The hose end of a dental air polisher: it clicks into a turbine coupler and passes on air and water at 0.5 MPa. z runs outward from the end face of the insert inside the stem.

- Stem: M12 × 0.5 female thread, z −0.5 to 14.
- Coupler: locks on 11.6 mm diameter, in a groove at z 16.7, 0.75 mm radius, 10.1 mm across its floor. Plug ends at z 24.2.
- Coupler's nose: 8 mm bore, 14.5 deep, then 3.7 mm, 4.5 deeper. Water leaves its tip, air its shoulder.
- Water goes to a ring gallery at z 0, 2.2 to 3.7 mm off the axis, inside a face O-ring.
- Air goes to a 3.7 mm valve bore below z 0, sealed by a 2 × 1 O-ring. A 3 mm rubber ball, centred at z −5.9, closes against you.

Coupler sizes are provisional, and the valve needs cleaning. Drills reach 14 diameters. 3,000 a year.

Most of this part is small holes, so it is free-cutting brass C360, chromed where the coupler rubs. It screws in by 8 mm of thread and comes out with a pin key in two 1.6 mm holes. That opens the valve for cleaning, and lets another plug suit another coupler.

Water takes a 1.2 mm hole, slanted 10°, from the floor of the 3.7 mm bore to the gallery. Air takes a 1.6 mm hole from the shoulder, then a cross hole at z 2.6 to the middle, whose outer end is tapped M2 for a blanking screw. The air drill works through the coupler's bore: (14.5 + 6.9) / 1.6 = 13.4 diameters.

A 3.6 mm boss enters the valve bore. It carries the O-ring in a groove and ends in a 45° seat for the ball, 2.4 mm at the mouth.

The wall between air hole and water bore is only 0.5 mm, and 0.2 mm at the bore's chamfered mouth. It must be checked again when the coupler is measured.

CAD program (CadQuery, mm):

```python
"""Plug."""

from math import cos, radians, sin, tan
import cadquery as cq

DOWN = (0, 0, -1)
EDGE, LEAD = 0.2, 0.3  # broken edges; lead-ins of threads and seals
SQUEEZED = 0.8
GLAND = 1.4
SMALL_BORE = 3.7
ENTRY, ENTRY_L = 0.8, 1.1  # the coupler's 8 mm bore opens by this, over this length: 20 degrees
SEAL_PLAY = 0.1
SMALL_PIN = SMALL_BORE - SEAL_PLAY
PASSAGE = 1.2
WATER_IN = 2.5
THREAD = 12
PITCH = 0.5
CORE_D = THREAD - PITCH
FLANGE = CORE_D - SEAL_PLAY
PLUG_D, PLUG_NECK_D, PLUG_GROOVE_D, PLUG_OUT = 11.6, 10.8, 10.1, 10.2
PLUG_IN, PLUG_NOSE, PLUG_THREAD, PLUG_BOSS = 14, 4, 8, 5  # the plug unscrews, to clean the valve or to suit another coupler
COUPLER_D, COUPLER_L, COUPLER_TIP_D, COUPLER_TIP = 8, 14.5, 3.7, 4.5
PLUG_HOLES_D, PLUG_HOLES_R, KEY_DEPTH, CROSS_AT, WATER_SLANT = 1.6, 3.15, 2, 2.6, 10  # a stock drill reaches these holes through the bore
BLANK_D, BLANK_PITCH, BLANK_L = 2, 0.4, 2  # ISO 4026 M2 x 2 shuts the air's cross hole
VALVE_SEAT_D = 2.4


def turn(outline):
    """Revolves the face between an outline and the axis about z."""
    points = [(d / 2, z) for d, z in outline]
    points += [(0, points[-1][1]), (0, points[0][1])]
    return cq.Workplane("XZ").polyline(list(dict.fromkeys(points))).close().revolve(360, (0, 0, 0), (0, 1, 0))


def drill(body, holes):
    """Holes that end in the drill's point."""
    for d, mouth, direction, depth in holes:
        bit = turn([(d, -d), (d, depth), (0, depth + d / 2 / tan(radians(59)))])
        body = body.cut(cq.Workplane(obj=bit.val().moved(cq.Plane(origin=mouth, normal=direction).location)))
    return body


def gland(bore, z):
    """The groove for an O-ring that seals in this bore."""
    return bore - 2 * SQUEEZED, z, GLAND


PLUG_L = PLUG_IN + PLUG_OUT
PLUG_THREAD_FROM, PLUG_THREAD_TO = PLUG_NOSE + LEAD, PLUG_NOSE + LEAD + PLUG_THREAD
PLUG_GROOVE_R, PLUG_GROOVE_AT = 0.75, PLUG_IN + 2.7  # the coupler's lock balls run here
PLUG_OUTLINE = [(SMALL_PIN - 2 * EDGE, -PLUG_BOSS), (SMALL_PIN, EDGE - PLUG_BOSS), (SMALL_PIN, 0), (FLANGE - 2 * EDGE, 0), (FLANGE, EDGE), (FLANGE, PLUG_NOSE),
                (THREAD, PLUG_THREAD_FROM), (THREAD, PLUG_THREAD_TO), (PLUG_NECK_D, PLUG_THREAD_TO + 0.6), (PLUG_NECK_D, PLUG_GROOVE_AT + 0.7),
                (PLUG_D, PLUG_GROOVE_AT + 1.3), (PLUG_D, PLUG_L - 0.4), (PLUG_D - 0.8, PLUG_L)]
COUPLER_FLOOR = PLUG_L - COUPLER_L
COUPLER_END = COUPLER_FLOOR - COUPLER_TIP
PLUG_AIRWAY = [(VALVE_SEAT_D, -PLUG_BOSS), (PASSAGE, (VALVE_SEAT_D - PASSAGE) / 2 - PLUG_BOSS), (PASSAGE, CROSS_AT - EDGE)]
PLUG_BORE = [(COUPLER_TIP_D, COUPLER_END), (COUPLER_TIP_D, COUPLER_FLOOR - LEAD), (COUPLER_TIP_D + 2 * LEAD, COUPLER_FLOOR), (COUPLER_D, COUPLER_FLOOR),
             (COUPLER_D, PLUG_L - ENTRY_L), (COUPLER_D + ENTRY, PLUG_L)]
PLUG_GLAND = gland(SMALL_BORE, 1.2 - PLUG_BOSS)
WATER_INLET = (-sin(radians(WATER_SLANT)), 0, cos(radians(WATER_SLANT)))
BLANK = (-FLANGE / 2, 0, CROSS_AT)
BLANK_TAPPED = BLANK_L + 2 * BLANK_PITCH
PLUG_HOLES = [
    *[(PLUG_HOLES_D, (0, y, COUPLER_FLOOR), DOWN, KEY_DEPTH) for y in (PLUG_HOLES_R, -PLUG_HOLES_R)],  # for a pin key
    (PASSAGE, (WATER_IN, 0, 0), WATER_INLET, COUPLER_END + LEAD),  # water, from the coupler's tip to the gallery
    (PLUG_HOLES_D, (-PLUG_HOLES_R, 0, COUPLER_FLOOR), DOWN, COUPLER_FLOOR - CROSS_AT - EDGE),  # air, from its shoulder
    (BLANK_D - BLANK_PITCH, BLANK, (1, 0, 0), FLANGE / 2 + EDGE)]  # and across to the valve

plug = turn(PLUG_OUTLINE).cut(turn(PLUG_BORE)).cut(turn(PLUG_AIRWAY))

gland_d, gland_z, gland_width = PLUG_GLAND
plug = plug.cut(cq.Workplane("XY", origin=(0, 0, gland_z)).circle(gland_d).circle(gland_d / 2).extrude(gland_width))

groove = (
    cq.Workplane("XZ")
    .moveTo(PLUG_GROOVE_D / 2 + PLUG_GROOVE_R, PLUG_GROOVE_AT)
    .circle(PLUG_GROOVE_R)
    .revolve(360, (0, 0, 0), (0, 1, 0))
)
plug = plug.cut(groove)

plug = drill(plug, PLUG_HOLES)
plug = plug.cut(cq.Workplane("YZ", origin=BLANK).circle(BLANK_D / 2).extrude(BLANK_TAPPED))

result = plug
```
